A robot vacuum's drive wheel, without its tyre. The tyre is a soft rubber-like moulding, 70 mm outside and 18 wide, formed directly over this part.

All positions run outboard from the wheel's inner face. The steel axle has a hexagon head, 8 mm across flats, from 0 to 3.5, and then a 4.96 mm round shank. It is pushed in from the inner face and must hold by its fit. On the other side stands the swing arm: a 13 mm bearing boss from 11.8 to 19, a fixed dust shield of 49.8 mm diameter from 13 to 17, and the gear case's wall at 19. The shield's edge should run close inside the wheel, to keep hair and grit from the bearing.

Peak torque 0.6 N m; load up to 20 N; 80 rpm. Keep the load near the bearing. Yearly need: 1,000,000.

The arm's bearing boss points at the wheel, so I make the wheel a cup that swallows it. The wheel's centre is then only 6.8 mm from the bearing's, and the axle bends little.

ABS is stiff enough, cheap, and a good base for the overmoulded tyre. The rim is 56 mm outside with a 2.5 mm wall, which leaves 7 mm of soft tyre. Inside it clears the dust shield by about 0.6 mm all round.

The hexagon socket is 3.5 mm deep with a light press fit. At 0.6 N m each flat takes about 600 ÷ (6 × 2) = 50 N, near its corner. Behind it a 4.91 mm bore grips the round shank and keeps the wheel square. The hub ends at 11.6, just short of the bearing.

Six ribs, 1.6 mm thick, tie hub to rim and stop at 10.6, clear of the shield. Everything opens to one side or the other, so the mould needs no slides.

CAD program (CadQuery, mm):

```python
"""Wheel."""

import math
import cadquery as cq

DRAFT = 0.6  # ribs, bosses and bores
SHELL = 2.5
THIN = 2.0
PRESS = 0.06  # interference in plastic; tight() gives that of thin pins
LAND = 2.8  # how far a moulded seat is straight
TRACK = 235.0
WHEEL_W = 18.0
RIM_D = 56.0
ARM_X = 127.5
AXLE_STEPS, AXLE_AF, AXLE_HEAD = (5.0, 4.0, 3.0), 8.0, 3.5
AXLE_BUSH = (5.0, 9.0, 8.0)
BUSH_STOP = 1.2  # the shoulder that a bush is pressed against; its far side takes the gear's thrust


def cos(degrees):
    return math.cos(math.radians(degrees))


def tan(degrees):
    return math.tan(math.radians(degrees))


def tight(d):
    """The hole in plastic that a steel pin or bush is pressed into."""
    return d - min(PRESS, 0.01 * d)


def turned(points):
    """A profile of (radius, z) revolved about the z axis."""
    return cq.Workplane("XZ").polyline(points).close().revolve(360, (0, 0, 0), (0, 1, 0))


def boss(d, root, tip):
    """A drafted post, or a core pin, d across at its tip."""
    return turned([(0, root), (d / 2 + abs(tip - root) * tan(DRAFT), root), (d / 2, tip), (0, tip)])


def seat(d, mouth, end, land=LAND):
    """A moulded bore that grips: straight at its end, with draft and a lead-in toward its mouth."""
    way = math.copysign(1, end - mouth)
    wide = d / 2 + (abs(end - mouth) - land) * tan(DRAFT)
    return turned([(0, mouth), (wide + 0.3, mouth), (wide, mouth + 0.3 * way), (d / 2, end - land * way), (d / 2, end), (0, end)])


WHEEL_FACE = TRACK / 2 + WHEEL_W / 2 - ARM_X  # the wheel's outer face, in the arm
BUSH_Z = THIN - BUSH_STOP  # where a bush ends in its case
WHEEL_BACK, WHEEL_NOSE = WHEEL_FACE - WHEEL_W, BUSH_Z - AXLE_BUSH[2] - 0.2


def make_wheel():
    """A cup that opens toward the arm and covers its bearing boss. z runs outboard from the gear case's wall, so the wheel's inner face is at z = -19."""
    rim_r, nose = RIM_D / 2, WHEEL_NOSE
    cup = turned([
        (0, WHEEL_BACK),
        (rim_r - 0.2, WHEEL_BACK),
        (rim_r, WHEEL_FACE),
        (rim_r - SHELL, WHEEL_FACE),
        (rim_r - SHELL - 0.2, WHEEL_BACK + SHELL),
        (0, WHEEL_BACK + SHELL),
    ])
    rib_start, rib_end = 3.5, rim_r - 1
    ribs = (
        cq.Workplane("XY", origin=(0, 0, WHEEL_BACK + 1))
        .polarArray((rib_start + rib_end) / 2, 0, 360, 6)
        .rect(rib_end - rib_start, 1.6)
        .extrude(nose - WHEEL_BACK - 2, taper=DRAFT)
    )
    # the hexagon for the axle's head is widest at the wheel's inner face
    across = AXLE_AF - PRESS / 2 + 2 * AXLE_HEAD * tan(DRAFT)
    head = (
        cq.Workplane("XY", origin=(0, 0, WHEEL_BACK))
        .polygon(6, across / cos(30))
        .extrude(AXLE_HEAD, taper=DRAFT)
    )
    return (
        cup
        .union(boss(AXLE_AF + 5, WHEEL_BACK + 1, WHEEL_BACK + AXLE_HEAD + THIN))
        .union(boss(AXLE_STEPS[0] + 4, WHEEL_BACK + 1, nose))
        .union(ribs)
        .cut(head)
        .cut(seat(tight(AXLE_STEPS[0] - 0.04), WHEEL_BACK + AXLE_HEAD, nose))
    )


result = make_wheel()
```
